- Closes one side of a welded steel box that holds mains electrics below and loose 40 mm balls above.
- Needed: 4,000 a year, two per box, left and right.
- Heights count from the box's underside. The front and rear walls stand 173.8 mm apart inside.
- The base plate's screws (3.5 mm tapping) come up 8.5 mm inside the outer face, 60 mm either side of the middle.
- The rear cover's screws, of the same size, enter 11 mm from the rear wall at heights 25 and 90 mm.
- A sloping sheet floor is welded to the inner face at 139 to 155 mm. At 14 mm inside the outer face its underside comes down to 109.5 mm.
- A folding trough passes over at 168 mm.
- The electrics give off about 7 W; fingers must stay out.

One shape serving both sides saves a part number, so I make the wall symmetrical from front to back. The cover holes appear at both ends, and the unused pair costs only laser time.

It is 1.2 mm DC01, bent, welded and powder coated. Flanges 14 mm wide on three edges take the welds to the front and rear walls and the base screws, with 2.7 mm holes for the tapping screws. The upright flanges stop at 105 mm, 4.5 mm below the sloping floor, so the floor can run right across to the wall. Above them the wall is a plain sheet up to 165 mm, 3 mm under the trough.

Eleven slots of 40 × 3 mm give 1,300 mm² of vent beside the electrics. At 3 mm they are too narrow for a finger.

The model, in build123d:

```python
"""Side wall. z = 0 lies 240 mm above the box's underside, x = 0 in the middle of the box's width, y = 0 midway between the front and rear walls."""

import math
from build123d import *

SHEET = 1.2
BOX_HALF = 128
FRONT, REAR = 17, 192  # the front faces of the front and rear walls, counted from 17 mm ahead of the box
BOTTOM = -240
DEPTH = REAR - FRONT - SHEET
MIDDLE = REAR - DEPTH / 2
FLANGE = 14
COVER_SCREWS = [(REAR - 11, z) for z in (-150, -215)]
BASE_SCREWS = [(s * (BOX_HALF - 8.5), MIDDLE + y) for s in (-1, 1) for y in (-60, 60)]
FLANGE_TOP = -135
TROUGH_LOW = -72
CUT = Mode.SUBTRACT


def cylinder(d, start, end, at=((0, 0),), axis="z", draft=0, mode=Mode.ADD):
    """Bosses or holes along an axis, of diameter d at start, narrowing toward end by draft. at: the other two coordinates."""
    far = d - 2 * abs(end - start) * math.tan(math.radians(draft))
    solids = []
    for place in at:
        origin, along = list(place), [0, 0]
        origin.insert("xyz".index(axis), start)
        along.insert("xyz".index(axis), 1 if end > start else -1)
        plane = Plane(tuple(origin), z_dir=tuple(along))
        solids.append(Solid.make_cone(d / 2, far / 2, abs(end - start), plane) if draft else Solid.make_cylinder(d / 2, abs(end - start), plane))
    add(solids, mode=mode)


def hole(d, start, end, at=((0, 0),), axis="z", draft=0):
    cylinder(d, start, end, at, axis, draft, CUT)


def block(x0, x1, y0, y1, z0, z1, mode=Mode.ADD):
    add(Solid.make_box(x1 - x0, y1 - y0, z1 - z0, Plane((x0, y0, z0))), mode=mode)


def folded(rails, t, r=None):
    """Bent sheet. rails: its two free edges and the fold lines between them, each from end to end, in the middle of the thickness."""
    rails = [(Vector(a), Vector(b)) for a, b in rails]
    radius, near = (r or t) + t / 2, rails[0]
    for before, rail, after in zip(rails, rails[1:], [*rails[2:], None]):
        axis = (rail[1] - rail[0]).normalized()
        square = lambda v: (v - axis * v.dot(axis)).normalized()
        into = square(rail[0] - before[0])
        out = square(after[0] - rail[0]) if after else into
        angle, half = into.get_angle(out), axis.cross(into) * (t / 2)
        setback = radius * math.tan(math.radians(angle / 2))
        far = [p - into * setback for p in rail]
        add(Solid.extrude(Face(Wire.make_polygon([p - half for p in (*near, far[1], far[0])])), half * 2))
        if after:
            centre = far[0] + (out - into * out.dot(into)).normalized() * radius
            edge = Face(Wire.make_polygon([far[0] - half, far[1] - half, far[1] + half, far[0] + half]))
            add(Solid.revolve(edge, angle, Axis(centre, into.cross(out))))
        near = [p + out * setback for p in rail]


def channel(section, axis, start, end, t, r=None):
    """Bent sheet of one section (the other two coordinates) along an axis."""
    k = "xyz".index(axis)
    folded([[(*p[:k], v, *p[k:]) for v in (start, end)] for p in section], t, r)


x, y = BOX_HALF - SHEET / 2, DEPTH / 2 - SHEET / 2
with BuildPart() as wall:
    channel([(BOX_HALF - FLANGE, BOTTOM + SHEET / 2), (x, BOTTOM + SHEET / 2), (x, TROUGH_LOW - 3)], "y", -y + 3.5, y - 3.5, SHEET)
    channel([(BOX_HALF - FLANGE, -y), (x, -y), (x, y), (BOX_HALF - FLANGE, y)], "z", BOTTOM + 5, FLANGE_TOP, SHEET)
    block(BOX_HALF - SHEET, BOX_HALF, -DEPTH / 2, DEPTH / 2, FLANGE_TOP + 2, TROUGH_LOW - 3)
    hole(2.7, BOTTOM - 1, BOTTOM + 2, [(bx, by - MIDDLE) for bx, by in BASE_SCREWS if bx > 0])
    hole(2.7, x - 1, x + 1, [(s * (cy - MIDDLE), cz) for s in (-1, 1) for cy, cz in COVER_SCREWS], "x")
    with BuildSketch(Plane.YZ.offset(x - 1)):  # vents
        with Locations((0, BOTTOM + 45)), GridLocations(10, 0, 11, 1):
            SlotOverall(40, 3, rotation=90)
    extrude(amount=2, mode=CUT)

result = wall.part
```
